- A water-cooled hood over the top nozzle of an oil diffusion pump. It catches vapour that strays upward.
- Datum: the pump's axis and the top of the nut that the hood rests on.
- Nozzle: about 240 °C, up to 120 mm in radius, its lip 133 mm below the datum. The hood must surround it without touching.
- A retaining nut's 18 mm spigot passes through the middle, 4 mm long. The hood stays loose, because the hot seat rises 3 mm and tilts it.
- An M5 screw passes through 36 mm from the axis.
- A 12.7 mm water tube circles the outside, its centre 40.5 mm below the datum.
- The inlet's face is 29.5 mm above the datum. At least 3,500 cm² of the 800 mm mouth must stay open.
- Drips must land within 262 mm of the axis.
- High vacuum, silicone oil. 60 a year.

Only one ring of tube cools this hood, so the sheet must carry heat from the rim, 111 mm away. Even if the nozzle radiated as a black body, about 3,500 W/m², 3 mm copper would be 3,500 × 0.111² / (2 × 390 × 0.003) = 18 K warmer at the rim. Steel would be about 140 K warmer.

The shape is a flat top and a cone, open below, so it can be spun from one disc. It is nickel plated afterwards.

The cone ends 145 mm below the seat, about 12 mm lower than the nozzle's lip, so stray vapour meets cold metal first. Its slope leads condensed oil to the rim. That rim is 211 mm in radius, so drips fall inside the 262 mm limit, and 3,630 cm² of the mouth stays open before the tube's legs are counted.

A 19 mm centre hole leaves 0.5 mm round the spigot, and the 3 mm sheet has 1 mm of lift on it. A 5.5 mm hole takes the M5 screw.

The model, in build123d:

```python
"""Cold cap."""

from build123d import *

SLIP_GAP = 0.5  # a side, round the nut's spigot
COLD_T = 3
COLD_TOP_R = 140
COLD_RIM_R = 208
COLD_H = 145
CAP_SCREW_X = -36
CAP_SPIGOT_D = 18
JET_T = 2
JET_CORNER = 6
CLEAR = {4: 4.5, 5: 5.5, 6: 6.6}


def spun(profile, thickness=JET_T):
    """A spun shell from its inside profile."""
    with BuildPart() as part:
        with BuildSketch(Plane.XZ):
            with BuildLine():
                FilletPolyline(*profile, radius=JET_CORNER)
                offset(amount=thickness, side=Side.LEFT)
            make_face()
        revolve(axis=Axis.Z)
    return part.part


COLD_PROFILE = [(CAP_SPIGOT_D / 2 + SLIP_GAP, 0), (COLD_TOP_R, 0), (COLD_RIM_R, -COLD_H)]

with BuildPart() as cap:
    add(spun(COLD_PROFILE, COLD_T))
    with Locations((CAP_SCREW_X, 0)):
        Hole(CLEAR[5] / 2)

result = cap.part
```
